A lead screw and its stepper have to be joined, in line, behind a bearing block. Take the block's rear face as zero. The block has a 22 mm bearing bore; in it a wave washer, 16.5 to 21.8 mm across, must be held at 1.9 mm below zero, where it pushes back with 62 N. The screw's 8 mm end reaches 15.5 mm out. The motor is a size 23: 38.1 mm pilot, four holes on a 47.14 mm square, 6.35 mm shaft 21 mm long, 0.55 N m. The block has M4 threads on the same square. A coupling 20 mm across fills the space from 4 to 29 mm, and its set screws, at 9 and 24 mm, must be reachable from the side. We build 300 a year.

The part is a spacer that centres at both ends, so I mill it from 6061 as a 57 mm square block, the motor's own size. Its length is 38 mm: 15.5 for the screw, 21 for the motor shaft and 1.5 between them.

On the block side a 21.96 mm spigot enters the bearing bore by 1.9 mm. It centres the mount and backs the wave washer, with an 18 mm hole for the screw. On the motor side a 38.15 mm seat, 2 mm deep, takes the pilot. These come from two set-ups, and the flexible coupling takes up what error remains.

A 24 mm bore leaves 2 mm round the coupling. Two 8 mm side holes meet its set screws. Four 4.5 mm holes run right through, so the same long M4 screws clamp motor and mount to the block. The aluminium is tumbled.

The model, in CadQuery:

```python
"""Motor mount. From the rear block (z = 0) to a NEMA 23 face; two side holes reach the coupling's screws."""

import cadquery as cq

CLEAR = {3: 3.4, 4: 4.5, 5: 5.5}
LEAD_IN = 0.4
BLOCK_T = 12
SCREW_BEARING = (8, 22, 7)
REAR_BEARING = 1.5
WAVE_SPRING = (16.5, 21.8, 1.6)
MOUNT_L, MOUNT_SPIGOT, SHOULDER_D = 38, BLOCK_T - REAR_BEARING - SCREW_BEARING[2] - WAVE_SPRING[2], 18  # the spigot backs the spring
BEAM_Y, BEAM_SCREWS = 4, (5, 20)  # the coupling in the mount, and its screws
NEMA23, NEMA23_HOLES, NEMA23_PILOT = 57, 47.14, 38.1
MOUNT_SEAT = NEMA23_PILOT + 0.05
MOUNT_NOSE = SCREW_BEARING[1] - 0.04

part = (
    cq.Workplane("XY")
    .box(NEMA23, NEMA23, MOUNT_L, centered=(True, True, False))
    .edges("|Z")
    .fillet(5)
    .faces("<Z")
    .workplane(origin=(0, 0, 0))
    .circle(MOUNT_NOSE / 2)
    .extrude(MOUNT_SPIGOT)
    .faces("<Z")
    .chamfer(LEAD_IN)
)

part = (
    part.faces(">Z")
    .workplane(origin=(0, 0, 0))
    .cboreHole(24, MOUNT_SEAT, 2, depth=MOUNT_L - BEAM_Y + 1)
    .faces(">Z")
    .edges(cq.selectors.RadiusNthSelector(-1))
    .chamfer(LEAD_IN)
)

part = (
    part.faces(">Z")
    .workplane(origin=(0, 0, 0))
    .hole(SHOULDER_D)
    .faces(">Z")
    .workplane(origin=(0, 0, 0))
    .rarray(NEMA23_HOLES, NEMA23_HOLES, 2, 2)
    .hole(CLEAR[4])
)

result = (
    part.faces("<Y")
    .workplane(origin=(0, 0, 0))
    .pushPoints([(0, BEAM_Y + z) for z in BEAM_SCREWS])
    .hole(8, NEMA23 / 2)
)
```
